- The upper-arm strut in a robot that holds a tray; two per robot, 400 a year.
- Datum: the floor of a groove in the forearm rod, where the post stands. A second groove, in the shoulder bar above, has its floor 176.5 mm higher.
- Both grooves are 25.3 mm wide and 3 mm deep, and must keep the post from turning.
- An M10 screw runs up the post's axis, from rod to bar, and clamps all three with 17.5 kN.
- Bending: 21 N m with a full tray. A guest leaning on a tray corner can put 270 N on its front edge before the robot tips, which makes it 162 N m if one arm takes it all. With an empty tray it is 320 N, and 171 N m with the 4 N m of tray and arm. The joint should stay shut to 120 N m.
- The tray's front edge is 522 mm ahead, and should sit level.
- It must pass a round hole, 33 mm across, in the arm's plastic shell.

The post is squeezed by its screw and bent by the tray, and the screw needs a way through. Square steel tube, 25 mm with a 2 mm wall, answers all three: its flats fit the grooves, and 21 mm stays clear inside.

The joint begins to open when bending cancels the clamping at one edge. That happens at 17.5 kN × 1,227 mm³ / 177 mm² = 121 N m, just above the target. Clamping alone gives 99 MPa. With the guest's 171 N m the joint has opened, only part of the end still bears, and the far edge reaches about 270 MPa. That is 35 over the 235 of S235 steel, which would yield there and could leave the tray drooping. So the tube is of S355, whose 355 leaves 85 in hand.

The tube's corners are rounded to 3 mm. That makes it 32.9 mm across them, which just passes the shell's hole.

It is sawn, then both ends are milled square in one set-up to 176.5 mm. An end only 0.1 mm out over 25 mm would put the tray's front edge 2 mm off level.

CAD program (OpenSCAD, mm):

```openscad
/* Arm post, of S355 steel: S235 would yield at its end if a guest leans on the tray. Its ends are milled square. One M10 screw of class 8.8, at 35 N m, draws it between forearm rod and shoulder bar with 17.5 kN:
the joints stay shut up to 120 N m, and a full tray asks 21 of each arm. */

$fn = 96;

FOREARM_Z = 697;
// the arms' square posts and the shoulder bar
TUBE = 25;
TUBE_WALL = 2;
TUBE_R = 3;
ROD_H = 20;
BAR_Z = 890;
GROOVE = [TUBE + 0.3, 3];
// a post stands between two grooves
POST_Z = FOREARM_Z + ROD_H / 2 - GROOVE[1];
POST_TOP = BAR_Z - TUBE / 2 + GROOVE[1];

module rounded_square(size, r) {
    offset(r = r)
        square(size - 2 * r, center = true);
}

// Up from z = 0.
module square_tube(size, length) {
    linear_extrude(height = length)
        difference() {
            rounded_square(size, TUBE_R);
            rounded_square(size - 2 * TUBE_WALL, TUBE_R - TUBE_WALL);
        }
}

square_tube(TUBE, POST_TOP - POST_Z);
```
